Rotor shaft of a 3.5 kW servo motor, 5,000 a year. Stations run inward from the motor's mounting face; minus is outside.

- Clamping hub: 30 h6, plain, grip 40 long; shaft end at -58.
- Lip seal for 40, from -4 to 3.
- Front bearing 40 × 80 × 18, from 5 to 23, held on the shaft both ways. Rear bearing 25 × 52 × 15, from 144 to 159, pushed on from behind.
- Magnets, bore 46.2, from 42.5 to 125.5, bonded; they carry flux into the shaft.
- A 4 thick ring at each end of the magnets: front bore 45.92, against a stop at 38.5; rear bore 41.92, against a stop at 125.7. All slide on from behind.
- Encoder coupling: a slot 4 wide takes the rear end, from 162 to 166.5.
- Loads: 980 N across the tip, 392 N along it, 27.9 N m; 4500 rpm. Inertia must stay low.

C45 suits all three demands: it carries the magnets' flux, hardens under the seal and grinds well. The shaft is turned from bar, milled at the tongue, induction-hardened at the seal track and ground between centres.

Diameters step down from a 49 mm collar, so everything behind it slides on from the rear: hub 46, ring seat 42, waist 32, journal 25. The hub is part of the shaft, which saves a joint. In front, a 47 mm shoulder backs the bearing and a circlip groove, 37.5 mm across, holds it from the other side.

The bearing seats are 0.01 mm over size for a light press fit. Reliefs at their shoulders let the grinding wheel run out.

Nominal stress is highest in the relief at the step from 30 to 40 mm: 29.6 mm across, with a 2 mm radius. There 980 N × 53 mm gives 20 MPa in bending, and 27.9 N m adds 5.5 MPa in shear.

The model, in build123d:

```python
"""Shaft."""

import math
from build123d import *

LEAD_IN = 0.5
SEAL_D = 40
FRONT_BEARING, FRONT_BEARING_Z = (40, 80, 18), 5  # 6208
SHOULDER_Z = FRONT_BEARING_Z + FRONT_BEARING[2]
REAR_BEARING, REAR_BEARING_Z = (25, 52, 15), 144  # 6205
LAMINATIONS = 164
LAMINATION_T = 0.5
CORE_Z = 43
CORE_L = LAMINATIONS * LAMINATION_T
SHAFT_D, SHAFT_L, SHAFT_STEP_Z, CENTRE_D = 30, 58, -5, 5.5  # a plain end, 30 h6, for a clamping hub
RUN_OUT_L, RUN_OUT_DEEP, STEP_R = 6, 0.2, 2  # the grinding relief in front of the step
CLIP_GROOVE_D = 37.5
CLIP_GROOVE_W = 1.85
JOURNAL_GRIP, RELIEF_L, RELIEF_DEEP = 0.01, 2.5, 0.3  # k5 under each bearing
SHOULDER_D, HUB_D, COLLAR_D, COLLAR_L, WAIST_D = 47, 46, 49, 3, 32
MAGNET_L = 27
MAGNET_ROWS = 3
CAGE_T = 1
MAGNETS_L = MAGNET_ROWS * (MAGNET_L + CAGE_T) - CAGE_T
MAGNET_Z = CORE_Z + (CORE_L - MAGNETS_L) / 2
END_RING_L = 4
RING_SEAT_D = 42
RING_GAP = 0.2
STUB_D, TONGUE_W, TONGUE_L, TONGUE_Z = 12, 4, 4.5, 162


def tan(degrees):
    return math.tan(math.radians(degrees))


def outline(corners, plane=Plane.XY):
    """A sketch through corners (x, y) or (x, y, radius)."""
    points, bends = [Vector(c[0], c[1]) for c in corners], []
    for k, (p, c) in enumerate(zip(points, corners)):
        if len(c) < 3:
            bends.append((p, None, p))
            continue
        a, b = (points[k - 1] - p).normalized(), (points[(k + 1) % len(points)] - p).normalized()
        half = math.acos(a.dot(b)) / 2
        leg = c[2] / math.tan(half)
        bends.append((p + a * leg, p + (a + b).normalized() * (c[2] / math.sin(half) - c[2]), p + b * leg))
    with BuildSketch(plane) as sketch:
        with BuildLine():
            for (start, middle, end), following in zip(bends, bends[1:] + bends[:1]):
                if middle is not None:
                    ThreePointArc(start, middle, end)
                if (following[0] - end).length > 1e-6:
                    Line(end, following[0])
        make_face()
        if sketch.sketch_local.face().normal_at().Z < 0:
            add(-sketch.sketch_local.face(), mode=Mode.REPLACE)
    return sketch.sketch


def profile(corners):
    """A half section (r, z), to be revolved about z."""
    return outline(corners, Plane.XZ)


def level(z):
    return Plane.XY.offset(z)


def tube(bore, outside, length, edge=0):
    with BuildPart() as part:
        with BuildSketch():
            Circle(outside / 2)
            Circle(bore / 2, mode=Mode.SUBTRACT)
        extrude(amount=length)
        if edge:
            chamfer(part.edges().filter_by(GeomType.CIRCLE), edge)
    return part.part


CLIP_Z = FRONT_BEARING_Z - CLIP_GROOVE_W
COLLAR_Z, HUB_END_Z, JOURNAL_END_Z = MAGNET_Z - END_RING_L, MAGNET_Z + MAGNETS_L + RING_GAP, REAR_BEARING_Z + REAR_BEARING[2] + 1
RING_SEAT_END_Z = HUB_END_Z + END_RING_L + 1
SHAFT_END_Z = TONGUE_Z + TONGUE_L


def shaft_corners(stock=0):
    """The shaft's outline (r, z) in two halves, each from its end to the collar; stock stands on the faces that are ground."""
    end, track, journal = SHAFT_D / 2, (SEAL_D + JOURNAL_GRIP) / 2, (REAR_BEARING[0] + JOURNAL_GRIP) / 2

    def relief(r, z, way):  # the wheel's run-out at a shoulder
        floor = RELIEF_L - RELIEF_DEEP / tan(15)
        return [(r + stock, z - way * (RELIEF_L + stock / tan(15))), (r - RELIEF_DEEP, z - way * floor), (r - RELIEF_DEEP, z, 0.6)]

    run_out = [(end + stock, SHAFT_STEP_Z - RUN_OUT_L - stock / tan(15)), (end - RUN_OUT_DEEP, SHAFT_STEP_Z - RUN_OUT_L + RUN_OUT_DEEP / tan(15)), (end - RUN_OUT_DEEP, SHAFT_STEP_Z, STEP_R)]
    front = [(end - 1, -SHAFT_L), (end + stock, 1 + stock - SHAFT_L), *run_out, (track - 0.6, SHAFT_STEP_Z), (track + stock, SHAFT_STEP_Z + 1 + stock / 0.6),
             *relief(track, SHOULDER_Z, 1), (SHOULDER_D / 2, SHOULDER_Z), (SHOULDER_D / 2, COLLAR_Z - COLLAR_L - 1), (COLLAR_D / 2, COLLAR_Z - COLLAR_L)]
    rear = [(STUB_D / 2 - LEAD_IN, SHAFT_END_Z), (STUB_D / 2, SHAFT_END_Z - LEAD_IN), (STUB_D / 2, JOURNAL_END_Z, 0.8), (journal - LEAD_IN, JOURNAL_END_Z),
            (journal + stock, JOURNAL_END_Z - 1 - 2 * stock), *relief(journal, REAR_BEARING_Z, -1), (WAIST_D / 2, REAR_BEARING_Z), (WAIST_D / 2, RING_SEAT_END_Z, 1),
            (RING_SEAT_D / 2 - LEAD_IN, RING_SEAT_END_Z), (RING_SEAT_D / 2, RING_SEAT_END_Z - 1), (RING_SEAT_D / 2, HUB_END_Z),
            (HUB_D / 2 - LEAD_IN, HUB_END_Z), (HUB_D / 2, HUB_END_Z - 1), (HUB_D / 2, COLLAR_Z), (COLLAR_D / 2, COLLAR_Z)]
    return front, rear


CENTRES = ((-SHAFT_L, 1, CENTRE_D), (SHAFT_END_Z, -1, 3))  # end, way in, diameter of the 60 degree centre hole


def flats(z, turned):
    """What is milled away beside a coupling tongue."""
    with BuildPart() as part:
        with BuildSketch(level(z)):
            with PolarLocations((TONGUE_W + STUB_D) / 2, 2, turned):
                Rectangle(STUB_D, 2 * STUB_D)
        extrude(amount=TONGUE_L)
    return part.part


front, rear = shaft_corners()
with BuildPart() as part:
    revolve(profile([(0, -SHAFT_L), *front, *rear[::-1], (0, SHAFT_END_Z)]), Axis.Z)
    with Locations((0, 0, CLIP_Z)):
        add(tube(CLIP_GROOVE_D, HUB_D, CLIP_GROOVE_W), mode=Mode.SUBTRACT)
    for z, way, d in CENTRES:
        revolve(profile([(0, z), (d / 2, z), (0, z + way * d / 2 / tan(30))]), Axis.Z, mode=Mode.SUBTRACT)
    add(flats(TONGUE_Z, 0), mode=Mode.SUBTRACT)

result = part.part
```
